A bag gripper has two combs that swing shut under the bag. Two of these arms hang each comb's bars from its shaft. Datum: shaft axis; x away from the bag, y up.
- Shaft: 25 mm where the arm sits, with a 30 mm shoulder beside it. The arm is fixed to it by an 8 mm cross pin, 60 long, lying along x. The pin crosses the shaft 10 mm from the shoulder, and a bearing begins 34 mm from it.
- Two bars, 25 thick and 30 high, lie against the arm's bag side with their backs at x 15, centred at y -160 and y -260. One M8 screw each, from the bag's side.
- Torque on each arm: 140 Nm, from a 50 kg bag in the fastest swing.
- Conveyor rollers begin at y -329; stay above -320.
- Knocks and dust. 800 a year.

All the shape lies in one plane, so the arm is cut by laser from 20 mm aluminium plate, with the cross pin at mid-thickness, and needs no tool.

A hub of 32 mm radius surrounds the shaft. It gives the cross pin 17.5 mm of hold on each side, and the pin passes 140 / 0.025 = 5.6 kN at each side of the shaft.

Below, a straight face at x 15 takes both bars, with M8 threads 20 mm deep in the plate's edge. The upper thread makes the weakest section: 39 mm wide, with about 12 mm of the thickness left. Even the full 140 Nm gives only about 46 MPa there.

The arm narrows downward and ends at y -284, 45 mm above the rollers. The bag-side edge has a nose near the hub. Bore and pin hole are reamed after cutting.

The part in build123d (millimetres):

```python
"""Claw."""

import math
from functools import cache
from build123d import *

DRILL_POINT = 140
METRIC = {3: (0.5, 2.5, 3.4, 5.5, 6.5), 4: (0.7, 3.3, 4.5, 7, 8), 5: (0.8, 4.2, 5.5, 8.5, 10), 6: (1, 5, 6.6, 10, 11),
          8: (1.25, 6.8, 9, 13, 15), 10: (1.5, 8.5, 11, 16, 18), 12: (1.75, 10.2, 13.5, 18, 20),
          16: (2, 14, 17.5, 24, 26), 20: (2.5, 17.5, 22, 30, 33)}
COMB_SHAFT = 25
CROSS_PIN = 8
CLAW_T = 20
CLAW_HUB = 32
CLAW_FACE = 15
CLAW_SIDE = [(0, 0, CLAW_HUB), (-62, -34, 0, 14), (CLAW_FACE, -130, 0, 12), (CLAW_FACE, -284, 0, 6), (46, -284, 0, 10), (60, -70, 0, 120)]
BAR_DROPS = (160, 260)


def polar(radius, angle, about=(0, 0)):
    return about[0] + radius * math.cos(math.radians(angle)), about[1] + radius * math.sin(math.radians(angle))


def heading(a, b):
    return math.degrees(math.atan2(b[1] - a[1], b[0] - a[0]))


CUT = Mode.SUBTRACT


def normals_of(wheels):
    return [heading(a, b) - math.degrees(math.acos((a[2] - b[2]) / math.dist(a[:2], b[:2]))) for a, b in zip(wheels, [*wheels[1:], wheels[0]])]


def grown(wheels, by=0):
    """The circles of an outline, offset outward; a corner (x, y, 0, fillet) becomes the circle of its fillet."""
    if all(len(w) == 3 for w in wheels):
        return [(x, y, r + by) for x, y, r in wheels]
    normals, circles = normals_of(wheels), []
    for k, wheel in enumerate(wheels):
        turn = (normals[k] - normals[k - 1] + 180) % 360 - 180
        r = math.copysign(wheel[-1], turn)
        circles.append((*polar(-r / math.cos(math.radians(turn / 2)), normals[k - 1] + turn / 2, wheel), r) if len(wheel) > 3 else wheel)
    return grown(circles, by)


def belt(wheels):
    """The outline that a belt takes anticlockwise round circles (x, y, r) and filleted corners; a negative r presses in from outside."""
    wheels = grown(wheels)
    normals = normals_of(wheels)
    edges = []
    for k, (x, y, r) in enumerate(wheels):
        come, go, after = normals[k - 1], normals[k], wheels[(k + 1) % len(wheels)]
        sweep = (go - come) % 360 if r > 0 else -((come - go) % 360)
        edges.append(Edge.make_three_point_arc(*(polar(r, a, (x, y)) for a in (come, come + sweep / 2, go))))
        edges.append(Edge.make_line(polar(r, go, (x, y)), polar(after[2], go, after)))
    return Face(Wire(edges))


def spun(points):
    """A body of revolution about Z through (diameter, z) points; a third number rounds that corner."""
    with BuildPart() as part:
        with BuildSketch(Plane.XZ) as section:
            Polygon(*[(p[0] / 2, p[1]) for p in points], align=None)
            for d, z, r in (p for p in points if len(p) > 2):
                fillet(section.vertices().sort_by_distance((d / 2, z, 0))[0], r)
        revolve(axis=Axis.Z)
    return part.part


@cache
def tapped(size, depth, through=False):
    """A tapped hole going down from z = 0; a blind one is drilled three pitches deeper."""
    pitch, drill = METRIC[size][:2]
    floor = depth + 3 * pitch
    end = [(0, -depth)] if through else [(drill, -depth), (drill, -floor), (0, -floor - drill / 2 / math.tan(math.radians(DRILL_POINT / 2)))]
    return spun([(0, 2), (size, 2), (size, -depth), *end])


@cache
def plain_hole(d, depth, head=0, sunk=0):
    """A drilled hole going down from z = 0, with a counterbore if a head is sunk."""
    return spun([(0, 2), (head or d, 2), *([(head, -sunk), (d, -sunk)] if head else []), (d, -depth), (0, -depth)])


def cut_at(places, tool):
    """Takes a tool body out of the piece that is being built, at each place."""
    add([place * tool for place in places], mode=CUT)


EDGE_TAP = 20
CLAW_PIN, LEVER_PIN = (Pos(x, 0) * Rot(0, 90, 0) for x in (48, 36))
CLAW_TAPS = [Pos(CLAW_FACE, -drop) * Rot(0, -90, 0) for drop in BAR_DROPS]

with BuildPart() as part:
    extrude(belt(CLAW_SIDE), amount=CLAW_T / 2, both=True)
    cut_at([Pos(0, 0, CLAW_T / 2)], plain_hole(COMB_SHAFT, CLAW_T))
    cut_at([CLAW_PIN], plain_hole(CROSS_PIN, 2 * CLAW_PIN.position.X))
    cut_at(CLAW_TAPS, tapped(8, EDGE_TAP))

result = part.part
```
